- Bearing and motor support for a slow vertical axis in a desk robot, used upright or hanging. 3,000 a year.
- Datum: turning axis at the mounting face, z away from it, mm.
- Mounting: 3 mm screws at (−23, 0) and (16, ±19). The seat has a shallow recess for a 24 ring that may stand out 1.
- Spindle: 15 journal; its shoulder is at z −1, and a gear's hub at z 18 closes the other end.
- Bearings to suit: 15 x 24 x 5, shoulder at most 22.
- Stepper: shaft at x 27, can 28 across centred at x 35, from z 0.3 to 19.3. Ears 0.8 thick, holes at (35, ±17.5); lead cover 14.6 wide toward +x.
- Gears: centre distance 27, within 0.1.
- Hall switch, 4 x 3 x 1.5, flat at (0, −14.6), z 18.
- Loads: 225 N radial at the mounting end, 195 N opposed at the other; 50 N pulling it off its seat.

Bearings and stepper must keep their distance to 0.1 mm, so both are held by one piece. Glass-filled nylon is stiff and takes thread-forming screws, and at 3,000 a year it is moulded.

The bearings go as far apart as the spindle allows, at z −1 to 4 and 13 to 18, 14 mm between centres. The lower one stands out 1 mm and centres the unit on its seat. Each seat grips over 3 mm with 0.08 mm of interference; 225 N over 24 x 3 mm is about 3 MPa. Between them a land gives both outer rings a flat shoulder; with its draft it is 21.64 mm across at the lower ring and 21.95 at the upper, just within the 22 allowed. One pin in each mould half forms a seat. As the seats stay as moulded, these pins are left thick and ground down after the first shots.

The stepper's ears fit too loosely to set the gears. A cradle, 12 mm high with 0.2 mm of play at its foot, holds the can itself and is open for the lead cover. Two posts carry the ears, and two ribs beside the bearing tube carry the Hall switch. Lugs on the tube's rim alone would overlap only 0.8 of the switch's 3 mm, too little to keep it straight, and a jig would have to hold it while the glue sets. So the lugs run out along the ribs for its whole length, with 0.15 mm of play on each side, and it is pushed against a stop at y −13.1, which sets its distance from the axis.

The model, in OpenSCAD:

```openscad
// Joint housing. Two bearing seats, the stepper's cradle and the Hall switch's pad.

$fn = 96;

DRAFT = 1;
LEAST_DRAFT = 0.6;
PLAY = 0.3;  // on the diameter of a round slip fit, or on each side of a flat one
LEAD_IN = 0.4;
PLASTIC_PRESS = 0.08;
CLEAR_D = 3.4;
// for thread-forming screws of 3 mm
PILOT_D = 2.3;
PILOT_L = 7.6;
BOSS_D = 6.2;
POST_CORE_D = 3.2;
RIB = 1.4;
GLUE_GAP = 0.3;
SPINDLE_BEARING = [15, 17.9, 24, 5];  // 6802
HOUSING_D = 28.4;
HOUSING_H = 18;
HOUSING_BASE = 3;
HOUSING_LAND_D = 21.5;  // a 6802 asks for a shoulder of 22 at most
SEAT_GRIP = 3;
PILOT = 1;  // the lower bearing stands out by this and centres the unit
UNIT_SCREWS = [[-23, 0], [16, -19], [16, 19]];
MODULE = 1;
GEAR_TEETH = 36;
PINION_TEETH = 18;
PINION_X = MODULE * (GEAR_TEETH + PINION_TEETH) / 2;
STEPPER_D = 28;
STEPPER_OFFSET = 8;
STEPPER_COVER_W = 14.6;
EAR_PITCH = 35;
EAR_T = 0.8;
STEPPER_FACE_Z = 19.3;
STEPPER_X = PINION_X + STEPPER_OFFSET;
EARS = [for (side = [-1, 1]) [STEPPER_X, side * EAR_PITCH / 2]];
// the cradle goes round the can, and so sets the gears' centre distance
CRADLE_H = 12;
CRADLE_WALL = 2.2;
CRADLE_PLAY = 0.2;
HALL = [4, 3, 1.5];
HALL_R = 14.6;
HALL_LUG = 0.6;  // thickness of the lugs and the stop round the Hall switch
EPS = 0.01;

post_top = STEPPER_FACE_Z - EAR_T;
can_d = STEPPER_D + CRADLE_PLAY;
lug_x = (HALL[0] + GLUE_GAP) / 2;
hall_end = -HALL_R - HALL[1] / 2;

// How far a drafted face leans over a height.
function run(height, angle = DRAFT) = height * tan(angle);

// A rectangle at z0, drawn up or down to z1; its sides lean in by angle on the way, or out if that is negative.
module drafted(x0, x1, y0, y1, z0, z1, angle = DRAFT) {
    w = abs(x1 - x0);
    d = abs(y1 - y0);
    h = abs(z1 - z0);
    lean = run(h, angle);
    translate([(x0 + x1) / 2, (y0 + y1) / 2, z0])
        mirror([0, 0, z1 < z0 ? 1 : 0])
            linear_extrude(height = h, scale = [1 - 2 * lean / w, 1 - 2 * lean / d])
                square([w, d], center = true);
}

// A round boss or core, d across at its tip z1, that grows toward its root z0.
module peg(d, z0, z1, angle = DRAFT) {
    h = abs(z1 - z0);
    root = d / 2 + run(h, angle);
    translate([0, 0, min(z0, z1)])
        cylinder(h = h, r1 = z0 < z1 ? root : d / 2, r2 = z0 < z1 ? d / 2 : root);
}

// The room of a cored pilot hole that runs down from z = 0, with its lead-in.
module pilot_hole(depth = PILOT_L) {
    r = PILOT_D / 2;
    lean = run(depth / 2, LEAST_DRAFT);
    rotate_extrude()
        polygon([
            [0, EPS], [0, -depth - EPS], [r - lean, -depth - EPS],
            [r + lean, -LEAD_IN], [r + LEAD_IN, 0], [r + LEAD_IN, EPS]
        ]);
}

// The room for a 6802, down from z = 0: straight where it grips, behind a long lead-in.
module bearing_seat(depth) {
    r = (SPINDLE_BEARING[2] - PLASTIC_PRESS) / 2;
    rotate_extrude()
        polygon([
            [0, EPS], [0, -depth], [r, -depth], [r, SEAT_GRIP - depth],
            [r + 0.05, -LEAD_IN], [r + LEAD_IN, 0], [r + LEAD_IN, EPS]
        ]);
}

module lower_seat() {
    mirror([0, 0, 1]) bearing_seat(SPINDLE_BEARING[3] - PILOT);
}

// The rooms under the pilot holes of the stepper's two posts.
module ear_cores() {
    for (ear = EARS)
        translate(ear)
            peg(POST_CORE_D - 0.3, -EPS, post_top - PILOT_L, LEAST_DRAFT);
}

module base() {
    linear_extrude(height = HOUSING_BASE) {
        offset(r = BOSS_D / 2 + 0.5)
            polygon([
                UNIT_SCREWS[0],
                UNIT_SCREWS[1],
                [STEPPER_X, UNIT_SCREWS[1][1]],
                [STEPPER_X, UNIT_SCREWS[2][1]],
                UNIT_SCREWS[2]
            ]);
        circle(d = HOUSING_D + 2);
    }
}

// The room for the stepper's can and its lead cover
module stepper_room() {
    cover_y = STEPPER_COVER_W / 2 + PLAY;
    peg(can_d, CRADLE_H + EPS, -EPS, LEAST_DRAFT);
    drafted(0, STEPPER_D, -cover_y, cover_y, -EPS, CRADLE_H + EPS, -DRAFT);
    translate([0, 0, CRADLE_H - LEAD_IN])
        cylinder(h = LEAD_IN + EPS, r1 = can_d / 2, r2 = can_d / 2 + LEAD_IN + EPS);
}

// The Hall switch is glued on two ribs, between their lugs and against a stop on the tube's rim
module hall_pad() {
    for (side = [-1, 1]) {
        drafted(side * (lug_x + HALL_LUG - RIB), side * (lug_x + HALL_LUG), hall_end, 0, HOUSING_H, 0, -LEAST_DRAFT);
        translate([side * (lug_x + HALL_LUG / 2) - HALL_LUG / 2, hall_end, HOUSING_H - EPS])
            cube([HALL_LUG, HALL[1] + HALL_LUG, 1 + EPS]);
    }
    translate([-lug_x - HALL_LUG / 2, hall_end + HALL[1], HOUSING_H - EPS])
        cube([2 * lug_x + HALL_LUG, HALL_LUG, 1 + EPS]);
}

difference() {
    union() {
        difference() {
            union() {
                base();
                peg(HOUSING_D, 0, HOUSING_H);
                // Cradle, open for the stepper's lead cover and tied to the bearing tube by a web
                drafted(0, STEPPER_X, -CRADLE_WALL / 2, CRADLE_WALL / 2, CRADLE_H - 1, 0, -DRAFT);
                translate([STEPPER_X, 0])
                    peg(can_d + 2 * CRADLE_WALL, 0, CRADLE_H, LEAST_DRAFT);
            }
            translate([STEPPER_X, 0]) stepper_room();
        }
        // The posts stand partly in the cradle's lead-in
        for (ear = EARS)
            translate(ear) peg(BOSS_D, 0, post_top, LEAST_DRAFT);
        hall_pad();
    }

    for (ear = EARS)
        translate([ear[0], ear[1], post_top]) pilot_hole();
    ear_cores();
    for (screw = UNIT_SCREWS)
        translate([screw[0], screw[1], -EPS])
            cylinder(h = HOUSING_BASE + 2 * EPS, d = CLEAR_D);

    // Both outer rings bear on the flat ends of the land between their seats
    peg(HOUSING_LAND_D, HOUSING_H, 0);
    translate([0, 0, HOUSING_H]) bearing_seat(SPINDLE_BEARING[3]);
    lower_seat();
}
```
